Between a servo motor and its greased gear, a ring must keep the stator in place and the grease out. Zero is the front of the stator's iron, which sits in a 114 mm bore that runs on 10.2 mm forward. The windings, 104 mm across, reach 6 mm forward, and the fixed part of the gear begins at 10.5 mm. Inside a 79 mm circle there is room up to 37 mm. A 40 mm shaft passes through at 2,700 rpm, and a bought lip seal, 40 × 52 × 5 mm, must run on it. There is no room for screw heads. Yearly need: 1,000.

Only 4.5 mm lies between windings and gear, so the ring closes that space with a thin web. The web is 1.7 mm thick, from 7 to 8.7 mm, which leaves 1 mm to the windings and 1.8 mm to the gear.

An outer skirt 8.7 mm long stands on the stator's iron and passes outside the windings. At 113.94 mm diameter it has a 0.03 mm gap all round for glue. The bond replaces screws and also seals the outside.

The seal needs more depth than the web has, so its hub reaches forward into the free space inside the gear. It has a 52 mm seat, 5 mm deep, in a 2 mm wall. The 42 mm hole behind the seal clears the shaft by 1 mm. All diameters are concentric, so the ring is turned from 6061-T6 tube.

CAD program (build123d, mm):

```python
"""Stator clamp 32. Glued in all round, down on the stator and clear of the gear's brim; with the seal in its hub it keeps the grease from the motor.
z runs forward, toward the gear; its zero lies 3 mm in front of the stator's iron, which is at z = -3."""

from dataclasses import dataclass
from build123d import *

PITCH = {2: 0.4, 2.5: 0.45, 3: 0.5, 4: 0.7, 5: 0.8, 6: 1, 8: 1.25}
LEAD_IN = 0.4
SLIP = 0.04
MILLED_SLIP = 0.1
GLUE_GAP = 0.06


@dataclass(frozen=True)
class Drive:
    size: int  # hat-type strain wave gear unit with crossed roller bearing
    ratio: int
    gear_d: float
    gear_len: float
    ring_len: float
    brim: float
    gear_pcd: float
    gear_screws: int
    spline_d: float
    spline_pcd: float
    spline_holes: int
    teeth_d: float
    wave_len: float
    key: tuple  # the wave generator's parallel key: width and height, length, depth in the shaft, depth in the hub
    screw: float
    gear_screw_len: int
    link_screw_len: int
    flange_screw_len: int
    keeper: tuple  # two screws that keep gear and sleeve together as a cartridge: thread, length
    dowel: tuple
    cord: float
    motor_d: float  # frameless motor
    motor_len: float
    winding_d: float
    winding_len: float
    rotor_d: float
    rotor_bore: float
    bearing: tuple  # name, bore, outside, width
    seal: tuple  # outside, width
    shaft_bore: float
    square: float
    tube: tuple  # outside, bore, its two turned ends
    tube_bearing: tuple  # name, bore, outside, width
    sleeve_d: float
    sleeve_flange: float
    plate_t: float
    brake_d: float
    brake_len: float
    brake_screw: tuple
    pillar: tuple  # thread, length, radius of their circle
    stud: int
    reader_d: float
    disc_d: float
    flange_t: float
    spigot: tuple  # diameter, height
    web: float
    barrel_d: float
    mouth: float
    band: float
    lead_d: float
    guard: tuple  # harness guard in the link: diameter, length of its screws
    grams: tuple  # gear unit, stator, rotor, brake
    rating: tuple  # motor N m, brake N m, motor peak A

    z_brim = property(lambda d: d.sleeve_flange)
    z_ring = property(lambda d: d.sleeve_flange + d.ring_len)
    z_spline = property(lambda d: d.sleeve_flange + d.gear_len)
    z_wave = property(lambda d: d.z_spline - 0.5 - d.wave_len)
    z_face = property(lambda d: d.z_spline + d.flange_t)
    z_nose = property(lambda d: d.z_face + d.spigot[1])
    z_skirt = property(lambda d: d.mouth + SEAM_GAP + d.band)
    z_seat = property(lambda d: d.z_face + d.web)
    z_floor = property(lambda d: d.z_seat + 1.5)
    z_guard = property(lambda d: d.z_seat + d.screw + 0.5 + GUARD_FLOOR)
    z_stack = property(lambda d: d.z_brim - 3 - d.winding_len)
    z_stack_end = property(lambda d: d.z_brim - 3 - d.motor_len + d.winding_len)
    z_back = property(lambda d: d.z_brim - 5 - d.motor_len)
    z_brake = property(lambda d: d.z_back - d.plate_t)
    z_pillar = property(lambda d: d.z_brake - d.pillar[1])
    z_reader = property(lambda d: d.z_pillar - READER_SINK)
    z_track = property(lambda d: d.z_reader + BOARD_T + READING_GAP)
    z_shaft_end = property(lambda d: d.z_track + ENCODER_T + 0.4)
    z_rear = property(lambda d: d.z_pillar - ENCODER_PLATE_T)
    z_tube = property(lambda d: d.z_spline + d.bearing[3] + WASHER_GAP)
    ring_d = property(lambda d: d.tube_bearing[2] + 7)
    guide_r = property(lambda d: d.tube_bearing[2] / 2 + 3.5)
    dowel_in = property(lambda d: (d.dowel[1] - d.flange_t) / 2)  # into the circular spline, and as far into the link
    slot_depth = property(lambda d: d.dowel_in + 0.5)
    spigot_play = property(lambda d: MILLED_SLIP if d.size > 20 else SLIP)  # the upper arm's pilots are milled, the other links' bored
    guard_r = property(lambda d: d.spline_pcd / 2 - 1.5)
    disc_bore = property(lambda d: d.square - 0.4)
    tube_tight = property(lambda d: round(d.tube[2] / 300, 2))  # in the output flange, with retaining compound
    shaft_d = property(lambda d: d.bearing[1])
    wave_bore = property(lambda d: d.shaft_d + 2)
    lead_r = property(lambda d: d.winding_d / 2 - d.lead_d / 2 - 0.5)
    collar = property(lambda d: d.gear_screw_len - d.z_ring + 3 * PITCH[d.screw] + 4)
    keeper_sink = property(lambda d: d.z_ring - 0.7 - d.keeper[1])
    brake_sink = property(lambda d: d.brake_len + d.plate_t - 0.3 - d.brake_screw[1])


SEAM_GAP, BOARD_T = 0.5, 1.6
LARGE_KEY = (3, 8, 1.8, 1.4)
SIZE32 = Drive(
    size=32, ratio=160, gear_d=142, gear_len=42, ring_len=28, brim=3.5, gear_pcd=132, gear_screws=12, spline_d=110, spline_pcd=100, spline_holes=16,
    teeth_d=81, wave_len=13, key=LARGE_KEY, screw=5, gear_screw_len=45, link_screw_len=30, flange_screw_len=16, keeper=(3, 30), dowel=(5, 20), cord=1.5,
    motor_d=114, motor_len=36, winding_d=104, winding_len=6, rotor_d=72, rotor_bore=52, bearing=("6807", 35, 47, 7), seal=(52, 5), shaft_bore=25,
    square=31, tube=(22, 18, 21), tube_bearing=("6705", 25, 32, 4), sleeve_d=122, sleeve_flange=6, plate_t=5, brake_d=88, brake_len=21, brake_screw=(3, 20), pillar=(3, 30, 56.5), stud=10,
    reader_d=68, disc_d=52, flange_t=10, spigot=(70, 7), web=10, barrel_d=154, mouth=24, band=12, lead_d=6, guard=(109, 10),
    grams=(3100, 1100, 330, 720), rating=(2.9, 4, 25))
WASHER_GAP = 1
ENCODER_T = 3
READING_GAP = 0.6
ENCODER_PLATE_T = 6
READER_SINK = 1.5
GUARD_FLOOR = 2


def eased(points, size=LEAD_IN):
    """A turned outline (r, z), counter-clockwise, with a chamfer on each square outside corner."""
    out = []
    for a, b, c in zip(points[-1:] + points, points, points[1:] + points[:1]):
        u, v = Vector(*b) - Vector(*a), Vector(*c) - Vector(*b)
        leg = min(size, 0.4 * u.length, 0.4 * v.length)
        if b[0] > 0 and u.normalized().cross(v.normalized()).Z > 0.99 and leg >= 0.2:
            out += [tuple(Vector(*b) - u.normalized() * leg)[:2], tuple(Vector(*b) + v.normalized() * leg)[:2]]
        else:
            out.append(b)
    return out


def half_section(points):
    with BuildSketch(Plane.XZ) as sketch:
        with BuildLine():
            Polyline(points, close=True)
        make_face()
    return sketch.sketch


def stator_clamp_outline(d):
    rim, hub, seat, hole = (d.motor_d - GLUE_GAP) / 2, d.seal[0] / 2 + 2, d.seal[0] / 2, d.shaft_d / 2 + 3.5
    inside, web, top = (d.winding_d + 1) / 2, d.z_brim - 0.3, d.z_brim + d.seal[1]
    return eased([(inside, d.z_stack), (rim, d.z_stack), (rim, web), (hub, web), (hub, top), (seat, top), (seat, d.z_brim), (hole, d.z_brim),
                  (hole, d.z_brim - 2), (inside, d.z_brim - 2)], 0.3)


d = SIZE32

with BuildPart() as clamp:
    revolve(half_section(stator_clamp_outline(d)), Axis.Z)

result = clamp.part
```
